A servo motor drives the first gear stage of a robot's forearm through this pinion. Measure along its axis from the motor's flange face.

The motor's hollow shaft has a 16 mm keyed bore from −19 to +10 mm and takes a 5 × 5 × 20 key. The mating wheel has 127 teeth of module 1.5, profile shift −0.4, and lies from 65 to 84 mm at a centre distance of 105 mm. Beyond it, from 86 to 102 mm, the gear cover holds a needle bearing without inner ring, for a 15 mm journal. The stage should reduce by nearly 10:1.

Torque is 18 N m rated and 50 at peak, in both directions, in oil. Our works cannot grind gear flanks. It needs 200 pinions a year.

Thirteen teeth give 127 / 13 = 9.8:1. A profile shift of +0.4 fits the centre distance and avoids undercut, which 13 teeth would otherwise have.

At 50 N m the teeth push with about 5.5 kN, 64 mm beyond the motor's shaft. Overhung, the 17.2 mm shank would see some 700 MPa. So the pinion runs on past its teeth into the needle bearing, and the shank's bending falls to about 100 MPa.

The needles roll directly on the 15 mm journal, which must be hard and ground. That calls for 16MnCr5, turned, slotted, hobbed and case-hardened, with only the fits ground. The flanks stay as hardened, so each tooth is cut 0.05 mm thinner to allow for distortion.

The keyed end measures 16.03 mm for a press fit, and the thicker shank begins at the mouth of the motor's shaft. The teeth are 21 mm wide and overlap the wheel by 1 mm on each side.

CAD program (CadQuery, mm):

```python
"""Motor pinion, along z. The motor's flange face lies at z = -14, so add 14 to a z for the distance from that face."""

import math
import cadquery as cq

LEAD_IN = 0.6
KEYS = {12: (4, 4, 2.5), 16: (5, 5, 3), 22: (6, 6, 3.5), 30: (8, 7, 4), 40: (12, 8, 5)}  # DIN 6885, by shaft: width, height, depth in the shaft
MOTOR_PINION = (1.5, 13, 0.4, 50, 71, 0.05)  # module, teeth, shift, z0, z1, backlash
MOTOR_FACE = -14
COVER_BOSS = 72
MOTOR_BORE = 16
STUB_L = 10
SHANK_L = 28
NEEDLES = (15, 23, 16)


def polar(r, degrees):
    return r * math.cos(math.radians(degrees)), r * math.sin(math.radians(degrees))


def key_slot(d, z0, z1):
    """The slot for a key in a shaft along z, on its +x side."""
    width, _, depth = KEYS[d]
    return (
        cq.Workplane("YZ", origin=(d / 2 - depth, 0, (z0 + z1) / 2))
        .rect(width, z1 - z0)
        .extrude(depth + 1)
        .edges("|X")
        .fillet(round(0.75 * width) / 2)
    )


def tip_d(gear):
    m, teeth, shift = gear[:3]
    return m * (teeth + 2 + 2 * shift)


def tooth_gaps(gear):
    """The 20 degree involute gaps to cut from a blank; one tooth lies on +x."""
    m, teeth, shift, z0, z1, backlash = gear
    angle = math.radians(20)
    pitch = m * teeth / 2
    base, root, tip = pitch * math.cos(angle), pitch - m * (1.25 - shift), tip_d(gear) / 2 + 0.1
    thick = math.pi * m / 2 + 2 * shift * m * math.tan(angle) - backlash

    def involute(a):
        return math.tan(a) - a

    def half(r):
        return math.degrees(thick / 2 / pitch + involute(angle) - involute(math.acos(min(1, base / r))))

    foot, step, spans = max(base, root + 0.3 * m), 360 / teeth, 6
    rolled = [math.sqrt(r * r - base * base) for r in (foot, tip)]
    flank = [math.hypot(base, rolled[0] + (rolled[1] - rolled[0]) * (k / spans) ** 0.8) for k in range(spans + 1)]

    def arcs(outline, points):
        for k in range(1, len(points) - 1, 2):
            outline = outline.threePointArc(points[k], points[k + 1])
        return outline

    outline = cq.Workplane("XY", origin=(0, 0, z0)).circle(tip + m).moveTo(*polar(foot, -half(foot)))
    for k in range(teeth):
        rising, falling = ([polar(r, k * step + s * half(r)) for r in flank] for s in (-1, 1))
        gap = [
            polar(root + rise * (foot - root), (k + 0.5) * step + side * (step / 2 - half(foot)))
            for side, rise in ((-1, 1), (-0.68, 0.24), (0, 0), (0.68, 0.24), (1, 1))
        ]
        outline = arcs(outline, rising).lineTo(*falling[-1])
        outline = arcs(outline, falling[::-1])
        outline = arcs(outline, gap)
    return outline.close().extrude(z1 - z0)


shank_r, neck_r, tip_r, needle_r = (MOTOR_BORE + 0.03) / 2, 17.2 / 2, tip_d(MOTOR_PINION) / 2, NEEDLES[0] / 2
gear_z0, gear_z1 = MOTOR_PINION[3:5]
shank_end = MOTOR_FACE + STUB_L
start = shank_end - SHANK_L
end = COVER_BOSS + NEEDLES[2] - 1

blank = (
    cq.Workplane("XZ")
    .polyline([
        (0, start),
        (shank_r - LEAD_IN, start),
        (shank_r, start + LEAD_IN),
        (shank_r, shank_end),
        (neck_r, shank_end),
        (neck_r, gear_z0),
        (tip_r - LEAD_IN, gear_z0),
        (tip_r, gear_z0 + LEAD_IN),
        (tip_r, gear_z1 - LEAD_IN),
        (tip_r - LEAD_IN, gear_z1),
        (needle_r, gear_z1),
        (needle_r, end - LEAD_IN),
        (needle_r - LEAD_IN, end),
        (0, end),
    ])
    .close()
    .revolve(360, (0, 0, 0), (0, 1, 0))
)

result = blank.cut(key_slot(MOTOR_BORE, start + 4, start + 24)).cut(tooth_gaps(MOTOR_PINION))
```
